Please draw the operator-side wall of the control housing that rides on a robot's carriage. It also has to bring that side's weight down to the carriage.

Measure y from the traverse beam's middle and z from the underside of the housing's floor. The wall's outer face is at x 176, and the floor and the other walls weld to its inner face at x 173. The front wall meets it at y 36 and is 42 high. The rear wall's outside is at y 451 and is 114 high. The carriage is at z −330. A welded support post stands on it between y 77 and 217, open toward this wall.

A removable hood takes M5 screws at (y 47, z 41) and (y 420, z 127), from outside only. A fan in the rear wall needs an air path across the electronics. Housing and contents stay under 30 kg, at up to 6.5 m/s². 200 a year.

Wall and leg are one flat laser-cut sheet. The leg, 140 mm wide and 330 long, runs down from the wall and closes one open side of the post. Post and leg weld into a stiff corner, with no bracket between housing and carriage. DC01 at 3 mm matches the floor and front wall that it joins. The sideways load is only 30 × 6.5 = 195 N.

The rim is 52 high in front and climbs to 137, which keeps about 7 mm of metal above each hood screw's hole. Those two holes are 7.1 mm for weld nuts, because nobody can hold a nut behind the wall once the hood is on.

Sloping slots, 5 mm wide at 10.5 pitch, give the fan its air and are too narrow for a finger. Four 5.5 mm holes are also cut, three in the leg and one just above it.

CAD program (build123d, mm):

```python
"""Near side."""

import itertools
import math
from build123d import *

CLEARANCE = {3: 3.4, 4: 4.5, 5: 5.5, 6: 6.6, 8: 9, 10: 11, 16: 17.5, 20: 22}
GUIDES = {  # ISO 12090 profile rails and their blocks; sizes 25 and 30 have the long blocks
    20: dict(w=20, h=17.5, waist=14.4, pitch=60, screw=5, hole=6, head=9.5, sink=8.5, top=30, gap=4.6, wide=44, long=77.5, steel=50.5, along=36, across=32, deep=6),
    25: dict(w=23, h=22, waist=16.6, pitch=60, screw=6, hole=7, head=11, sink=9, top=40, gap=5.5, wide=48, long=104.6, steel=78.6, along=50, across=35, deep=8),
    30: dict(w=28, h=26, waist=20.5, pitch=80, screw=8, hole=9, head=14, sink=12, top=45, gap=6, wide=60, long=120.4, steel=93, along=60, across=40, deep=10)}
NUT_COLLAR, NUT_PLAY = {4: (6, 0.65), 5: (7, 0.7)}, 0.1  # a weld nut's centring collar, and its play in the sheet's hole
DECK = 750  # the traverse rails' seat
CARRIAGE_T = 20
CARRIAGE_Z = DECK + GUIDES[30]["top"] + CARRIAGE_T  # its top
CONTROL_Z = 1145
CONTROL_HALF = 176
CONTROL_Y = (13, 451)
CONTROL_T = 3
LEG_H = CONTROL_Z - CARRIAGE_Z
NEAR_LEG_Y = (77, 217)
REAR_WALL_H = 114
FRONT_CORNER = (146, 36)
SIDE_RIM = [(36, 52), (52, 52), (160, 137), (432, 137), (432, 114)]  # under the hood
LOUVRE, LOUVRE_SLOT, LOUVRE_PITCH, LOUVRE_ANGLE = [(112, 41), (251, 41), (318, 96), (179, 96)], 5, 10.5, 14
LEG_HOLES = [(148, -148), (148, -186), (148, -267), (192, 14)]
HOOD_SCREWS = [(47, 41), (420, 127)]
TURNS = {"+X": (0, 90, 0), "-X": (0, -90, 0), "+Y": (-90, 0, 0), "-Y": (90, 0, 0), "+Z": (0, 0, 0), "-Z": (180, 0, 0)}
CUT = Mode.SUBTRACT


def facing(way, xs, ys, zs):
    """A grid of places whose z points that way. Holes go in against it, and a screw's head stands on it."""
    rows = [v if isinstance(v, (tuple, list)) else [v] for v in (xs, ys, zs)]
    return [Location(point, TURNS[way]) for point in itertools.product(*rows)]


def drill(places, d, depth):
    with Locations(*places):
        Cylinder(d / 2, depth, align=(Align.CENTER, Align.CENTER, Align.MAX), mode=CUT)


def nut_holes(places, size, depth):
    """Holes in sheet for the collars of weld nuts."""
    drill(places, NUT_COLLAR[size][0] + NUT_PLAY, depth)


def rounded(points, closed=True):
    """A wire through the points; a third number rounds that corner."""
    flat, ends = [Vector(p[0], p[1]) for p in points], []
    for k, (point, here) in enumerate(zip(points, flat)):
        if len(point) == 2:
            ends.append((here, None, here))
            continue
        a, b = (flat[k - 1] - here).normalized(), (flat[(k + 1) % len(flat)] - here).normalized()
        half = math.acos(a.dot(b)) / 2
        reach = point[2] / math.tan(half)
        ends.append((here + a * reach, here + (a + b).normalized() * point[2] * (1 / math.sin(half) - 1), here + b * reach))
    edges = []
    for k, (start, middle, end) in enumerate(ends):
        if middle is not None:
            edges.append(Edge.make_three_point_arc(start, middle, end))
        onward = ends[(k + 1) % len(ends)][0]
        if (closed or k < len(ends) - 1) and (onward - end).length > 1e-6:
            edges.append(Edge.make_line(end, onward))
    return Wire(edges)


def outline(points, mode=Mode.ADD):
    """That shape, in the sketch at hand."""
    area = sum(a[0] * b[1] - b[0] * a[1] for a, b in zip(points, points[1:] + points[:1]))
    add(Face(rounded(points if area > 0 else points[::-1])), mode=mode)


Z = Vector(0, 0, 1)
HOOD_HOLES = [place for way, x in (("-X", -CONTROL_HALF), ("+X", CONTROL_HALF)) for y, z in HOOD_SCREWS for place in facing(way, x, y, z)]


def side_facet(x, leg):
    rear = CONTROL_Y[1]
    shape = [(FRONT_CORNER[1], 0), (leg[0], 0), (leg[0], -LEG_H), (leg[1], -LEG_H), (leg[1], 0), (rear, 0), (rear, REAR_WALL_H)] + SIDE_RIM[::-1]
    return [(x, y, z) for y, z in shape]


with BuildPart() as side:
    with BuildSketch(Plane.YZ.offset(CONTROL_HALF)):
        outline([point[1:] for point in side_facet(0, NEAR_LEG_Y)])
        field, way = Face(rounded(LOUVRE)), Vector(1, 0).rotate(Axis.Z, -LOUVRE_ANGLE)
        for k in range(-5, 6):
            middle = field.center() + Z.cross(way) * k * LOUVRE_PITCH
            for run in (field & Edge.make_line(middle - way * 200, middle + way * 200) or Compound([])).edges().filter_by(lambda edge: edge.length > 10):
                with Locations(run @ 0.5):
                    SlotCenterToCenter(round(run.length), LOUVRE_SLOT, -LOUVRE_ANGLE, mode=CUT)
        with Locations(*LEG_HOLES):
            Circle(CLEARANCE[5] / 2, mode=CUT)
    extrude(amount=-CONTROL_T)
    nut_holes(HOOD_HOLES[2:], 5, CONTROL_T)

result = side.part
```
